- Two of these hold a sliding tray carrier at three places along its 80 mm travel.
- Datum: y = 0 at the middle of the slot that the spring engages, positive to the rear; z = 0 on the fixed floor.
- The carrier is 1.2 mm sheet, its underside at z = 4.6. It slides along y and has slots 2.4 mm long in y and 14 mm wide, 40 mm apart.
- Leaving a slot should take about 4 N per spring, in either direction.
- Free floor: a strip 20 mm wide, from y = -80 to y = 10. Nothing may touch the carrier except the spring's contact.
- Spills of salt water and methanol; several moves in every run.
- Number: 120 a year.

A leaf needs little height, and only 4.6 mm is free. I cut it from hard 301 strip, 10 mm wide and 0.5 thick, which resists the spills and bends on a small brake.

The nose has an outer radius of 2.5 mm. In a 2.4 mm slot it sinks 0.3 mm and meets the edges at asin(1.2 / 2.5) = 29 degrees. With friction of 0.2, a nose force of 5 N then takes about 4 N to leave.

The free length is 31 mm, so the rate is 3 x 190,000 x 0.104 / 31³ = 2.0 N/mm. The 5 N needs 2.5 mm of preload: the shape given is the fitted one, and the foot is bent further beforehand. Riding out at 5.6 N, the foot's bend sees 5.6 x 31 x 6 / (10 x 0.5²) = 420 MPa, which hard 301 bears.

A 45 degree tail lets the carrier run on from both sides. Two 3.4 mm holes in the 17 mm foot take M3 screws, whose heads stay below the carrier.

The part in OpenSCAD (millimetres):

```openscad
// Detent spring.

$fn = 96;

T = 1.2;  // sheet of the carrier and of the floor, not of the spring
FOOT_H = 8;
FLOOR = FOOT_H + T;
M3_CLEAR = 3.4;
TRAY_Z = 15;
// width, thickness and inner radius
LEAF_W = 10;
LEAF_T = 0.5;
LEAF_R = 2;
LEAF_REACH = 31;
LEAF_FOOT = 17;
LEAF_RISE = 4;
LEAF_TAIL = 4.5;
LEAF_SCREWS = [for (y = [5, 13]) -LEAF_REACH - y];
DETENT_DEPTH = 0.3;
eps = 0.01;

function polar(r, angle, centre = [0, 0]) = centre + r * [cos(angle), sin(angle)];

function heading(a, b) = atan2(b[1] - a[1], b[0] - a[0]);

function left(angle) = [-sin(angle), cos(angle)];

// The line that runs t to the left of the given one.
function inside_of(points, t) =
    let (
        last = len(points) - 1,
        sides = [for (i = [0 : last - 1]) left(heading(points[i], points[i + 1]))]
    )
    [for (i = [0 : last])
        let (a = sides[max(i - 1, 0)], b = sides[min(i, last - 1)])
        points[i] + (a + b) * t / (1 + a * b)];

// Arc of radius r that rounds the corner p between a and b.
function bend(a, p, b, r) =
    let (
        start = heading(a, p),
        turn = heading(p, b) - start,
        side = sign(turn),
        centre = p + side * r * (left(start) + left(start + turn)) / (1 + cos(turn)),
        n = ceil($fn * abs(turn) / 360)
    )
    [for (i = [0 : n]) centre - side * r * left(start + turn * i / n)];

// The line with its inner corners rounded, one radius for each.
function rounded(points, radii) =
    let (last = len(points) - 1)
    [
        points[0],
        for (i = [1 : last - 1])
            each bend(points[i - 1], points[i], points[i + 1], radii[i - 1]),
        points[last]
    ];

// Top face of a detent spring [y, z], from its foot to its tail. The nose stands at y = 0, the floor at z = 0.
function leaf_line() =
    let (
        apex = TRAY_Z - T - FLOOR + DETENT_DEPTH + (LEAF_R + LEAF_T) * (sqrt(2) - 1),
        slope = tan(LEAF_RISE),
        flank = (apex - LEAF_T - LEAF_REACH * slope) / (1 - slope)
    )
    [
        [-LEAF_REACH - LEAF_FOOT, LEAF_T],
        [-LEAF_REACH, LEAF_T],
        [-flank, apex - flank],
        [0, apex],
        polar(LEAF_TAIL, -45, [0, apex])
    ];

module section() {
    top = leaf_line();
    under = inside_of(top, -LEAF_T);
    top_face = rounded(top, [LEAF_R, LEAF_R, LEAF_R + LEAF_T]);
    under_face = rounded(under, [LEAF_R + LEAF_T, LEAF_R + LEAF_T, LEAF_R]);
    polygon(concat(under_face, [for (i = [len(top_face) - 1 : -1 : 0]) top_face[i]]));
}

module leaf() {
    difference() {
        rotate([90, 0, 90])
            linear_extrude(LEAF_W, center = true)
                section();
        for (y = LEAF_SCREWS)
            translate([0, y, -eps])
                cylinder(h = LEAF_T + 2 * eps, r = M3_CLEAR / 2);
    }
}

leaf();
```
